Guests' meals ride in the robot's bay on a loose tray that staff lift out and wash. Please design it; 1,500 a year.

Datum: the bay's floor and the robot's axis, with y backwards. The bay's rear wall is at y = 137 mm and its side walls are 133 mm from the middle there, wider in front. Where floor and walls meet there is a radius of 11 to 15 mm. The door's arm sweeps everything ahead of y = -110, from 29 mm above the floor. Round the door's hinge, in one front corner, a rubber dam 16 mm high reaches back to y = -104.5.

The load is 10 kg, 100 N, and the biggest bag has a base of 180 x 180 mm. A 0.33 litre drink that tips over should stay in the tray on a level floor. The doorway's top is 288 mm above the bay's floor and the bag is 240 mm high, so a high rim costs loading room.

One open shape, even in thickness, at 1,500 a year: vacuum forming from ABS sheet does it with a single cheap tool. The sheet starts at 2.5 mm and ends at about 2.3.

The rim is 240 x 236 mm. Placed with its middle 16 mm behind the axis, the tray reaches from y = -102 to 134, behind the arm's sweep, 2.5 mm off the dam and 3 mm off the rear wall. Its floor lies flat on the bay's, so the load goes straight down and the sheet hardly bends. Inside, the flat of the floor is about 210 x 206 mm, which takes the bag.

It is only 12 mm high, so a 240 mm bag still lifts over the rim under the doorway's top. Inside it is 9.7 mm deep and holds over 0.4 litre.

The walls lean 15°, so the sheet releases easily and isn't drawn thin. The edge round the floor has a radius of 2.7 mm inside and 5 mm outside. A rim 10 mm wide gives fingers a hold.

Square corners on the rim would scratch hands and tear bags, so all four are rounded to 10 mm. Formed sheet can't follow a sharp bend from wall to rim, so the bend has the floor edge's radii, 2.7 mm below and 5 mm above, which leaves about 6 mm of the rim flat.

The model, in build123d:

```python
"""Drip tray. The origin is on the bay's floor under the tray's middle, 16 mm behind the robot's axis."""

import math
from build123d import *


def slope(angle):
    return math.tan(math.radians(angle))


DRAFT = 1
DRIP_TRAY = (240, 236, 12)
DRIP_T = 2.3
DRIP_CORNER, DRIP_BEND = 10, 5  # radii of the rim's corners, and of the upper side of its bend to the wall


def plug(at, along, w, h, r, length, draft=DRAFT, x_dir=(1, 0, 0)):
    """A rounded rectangle, w by h at its start, which widens by the draft as it runs along."""
    start, grow = Plane(at, x_dir=x_dir, z_dir=along), length * slope(draft)
    with BuildPart() as part:
        for plane, more in ((start, 0), (start.offset(length), grow)):
            with BuildSketch(plane):
                RectangleRounded(w + 2 * more, h + 2 * more, r + more)
        loft(ruled=True)
    return part.part


def drip_body(inset):
    with BuildPart() as part:
        less = inset * slope(45 - 15 / 2)
        add(plug((0, 0, inset), (0, 0, 1), DRIP_TRAY[0] - 22 - 2 * less, DRIP_TRAY[1] - 22 - 2 * less, 20 - less, DRIP_TRAY[2] - DRIP_T, 15))
        fillet(part.edges().group_by(Axis.Z)[0], 5 - inset)
    return part.part


with BuildPart() as tray:
    add(drip_body(0))
    with BuildSketch(Plane.XY.offset(DRIP_TRAY[2] - DRIP_T)):
        RectangleRounded(*DRIP_TRAY[:2], DRIP_CORNER)
    extrude(amount=DRIP_T)
    under_rim = tray.faces().filter_by(Plane.XY).sort_by(Axis.Z)[-2]
    fillet(under_rim.inner_wires()[0].edges(), DRIP_BEND - DRIP_T)
    add(drip_body(DRIP_T), mode=Mode.SUBTRACT)
    rim = tray.faces().filter_by(Plane.XY).sort_by(Axis.Z)[-1]
    fillet(rim.inner_wires()[0].edges(), DRIP_BEND)

result = tray.part
```
